- Display propeller at the stern of a model submarine. A finger turns it through gears; it never runs in water.
- Shaft: 4.75 mm cross axle with 1.8 mm ribs, ending 3.9 mm aft of the propeller's middle. The propeller must turn with it and stay on by friction.
- Surrounding ring: 28 mm bore, ending 2.6 mm aft of the middle.
- Ahead: a fixed bar, its face 4.1 mm from the middle.
- Behind: the rudder's hinge, 5 mm from the middle. Hard over, the rudder itself comes to 2.8 mm aft of the middle, within the blades' circle.
- Torque: about 7 N mm.
- Quantity: one a year.

Nothing here moves water, so the blades are set by looks, clearance and printing. Three blades reach 26.4 mm across, which leaves 0.8 mm to the ring all round. Each is 1.4 mm thick, pitched at 20°, and widens near a rounded tip to 9 mm seen along the shaft, or 9.6 mm across the blade itself. At that pitch it reaches about 2.4 mm fore and aft, inside the length of the hub, and clears the rudder by 0.4 mm when that is hard over. At 28° it would reach 3.2 mm, up to 0.4 mm too far aft, and the rudder would strike the blades.

The hub is 7.8 mm long and 7.4 mm across. That leaves 0.2 mm to the bar ahead and 1.1 mm to the rudder's hinge. The cross hole goes right through, so the axle drives over the full hub. It has the axle's own width on the flanks, which take the torque, and is 0.03 mm tight over the rib tips to hold the propeller on.

I print it in resin with the axis upright. The supports then stand on the side facing the bar, where their marks are hidden.

CAD program (build123d, mm):

```python
"""Propeller."""

from functools import cache
from build123d import *

P = 8  # hole and stud pitch
TIP_GRIP = 0.03  # a printed cross hole grips only the tips of the axle's ribs, and its flanks have the axle's size
PRINTED_FIT = (TIP_GRIP, 0)
BEAM_W = 7.4
BEAM_T = 7.8
AXLE_D, AXLE_RIB = 4.75, 1.8
PROPELLER_D, BLADE_W, BLADE_T, BLADE_ANGLE, BLADES = 26.4, 9, 1.4, 20, 3  # the pitch keeps the blades clear of the rudder when it is hard over


def prism(sketch, start, end):
    """A sketch drawn along Z from start to end."""
    with BuildPart() as p:
        extrude(Plane.XY.offset(start) * sketch, amount=abs(end - start), dir=(0, 0, end - start))
    return p.part


def turned(*profile, axis=Axis.Z):
    """A body of revolution from (radius, length) points."""
    with BuildPart() as p:
        with BuildSketch(Plane.XZ if axis == Axis.Z else Plane.YX):
            with BuildLine():
                Polyline(*profile, close=True)
            make_face()
        revolve(axis=axis)
    return p.part


def cross(tips=0, flanks=0):
    """Section of the cross axle, or of a hole that is so much tighter."""
    with BuildSketch() as s:
        Rectangle(P, AXLE_RIB - flanks)
        Rectangle(AXLE_RIB - flanks, P)
        Circle((AXLE_D - tips) / 2, mode=Mode.INTERSECT)
    return s.sketch


@cache
def axle_socket(depth, fit=PRINTED_FIT):
    """A cross hole from its mouth at z = 0 down."""
    return prism(cross(*fit), 0, -depth)


def blade_outline(grow=0):
    with BuildSketch() as s:
        Polygon((2.5, -2), (PROPELLER_D / 2 - BLADE_W / 2, -BLADE_W / 2), (PROPELLER_D / 2 - BLADE_W / 2, BLADE_W / 2), (2.5, 2), align=None)
        with Locations((PROPELLER_D / 2 - BLADE_W / 2, 0)):
            Circle(BLADE_W / 2)
        if grow:
            offset(amount=grow)
    return s.sketch


with BuildPart(mode=Mode.PRIVATE) as blade:
    extrude(blade_outline(), amount=P, both=True)
    Box(PROPELLER_D + 2, 2 * BLADE_W, BLADE_T, rotation=(BLADE_ANGLE, 0, 0), mode=Mode.INTERSECT)
with BuildPart() as p:
    add(turned((0, -BEAM_T / 2), (BEAM_W / 2, -BEAM_T / 2), (BEAM_W / 2, BEAM_T / 2 - 0.4), (BEAM_W / 2 - 0.4, BEAM_T / 2), (0, BEAM_T / 2)))
    with PolarLocations(0, BLADES):
        add(blade.part)
    with Locations((0, 0, -BEAM_T / 2)):
        add(axle_socket(BEAM_T), rotation=(180, 0, 0), mode=Mode.SUBTRACT)

result = p.part
```
